Two angular contact ball bearings, 15 × 28 × 7 mm, sit back to back in one 28 mm bore and hold a robot's lifting shaft. This ring keeps their outer rings apart; a second ring, 19 mm across, does the same for the inner rings and turns inside it. The shaft brings 220 N along its axis and a tilting moment of 15.4 N m. Side by side the bearings' load centres are 19 mm apart, and the force on each is to stay under 650 N. The bearings' light preload must survive assembly, which a difference in length between the two rings would spoil. The outer bearing rings have a face from about 24 mm outward. A cap with four M3 screws clamps them and this ring against a shoulder in the bore. 500 pieces a year.

Distance is what this ring supplies. With the load centres 19 mm apart, 15.4 N m puts about 800 N on each bearing. An 8 mm ring brings them to 27 mm, and the force drops to 570 N.

Its outside is 27.9 mm, so it slides into the 28 mm bore without touching the fit. The 24 mm bore matches the bearing's face and leaves 2.5 mm round the turning inner ring. The cap presses on it far harder than the shaft does: tightened to 0.5 N m, each M3 screw pulls with about 0.83 kN, so the four give 3.3 kN. With the 220 N along the axis, this spreads over about 110 mm² of chamfered face, about 32 MPa, a small part of the steel's yield strength.

So strength is no issue, but the length is. The ring is turned slightly long from 42CrMo4, and its faces are then ground in one load with those of the inner ring. Both come out equally long, whatever the exact figure, and the preload stays as the bearing maker set it, so long as the cap is screwed down gently. A light preload is only a few µm of squeeze. At the usual 1.2 N m the screws would press with 8 kN, shorten this ring by 2 µm and take much of the preload away. At 0.5 N m it is 0.8 µm, and the shaft's nut shortens the inner ring by a like amount. Thread locker keeps the screws from working loose.

CAD program (OpenSCAD, mm):

```openscad
// Outer spacer.

$fn = 96;

BRIDGE_BEARING_OD = 28;
SPACER_H = 8;
OUTER_SPACER_OD = BRIDGE_BEARING_OD - 0.1;
OUTER_SPACER_ID = 24;
EDGE = 0.3;

// A ring's half section as (radius, height): up the outside, down the inside. Edges are chamfered.
module section(od, id, h, edge) {
    outer = od / 2;
    inner = id / 2;
    polygon([
        [outer - edge, 0],
        [outer, edge],
        [outer, h - edge],
        [outer - edge, h],
        [inner + edge, h],
        [inner, h - edge],
        [inner, edge],
        [inner + edge, 0]
    ]);
}

rotate_extrude()
    section(OUTER_SPACER_OD, OUTER_SPACER_ID, SPACER_H, EDGE);
```
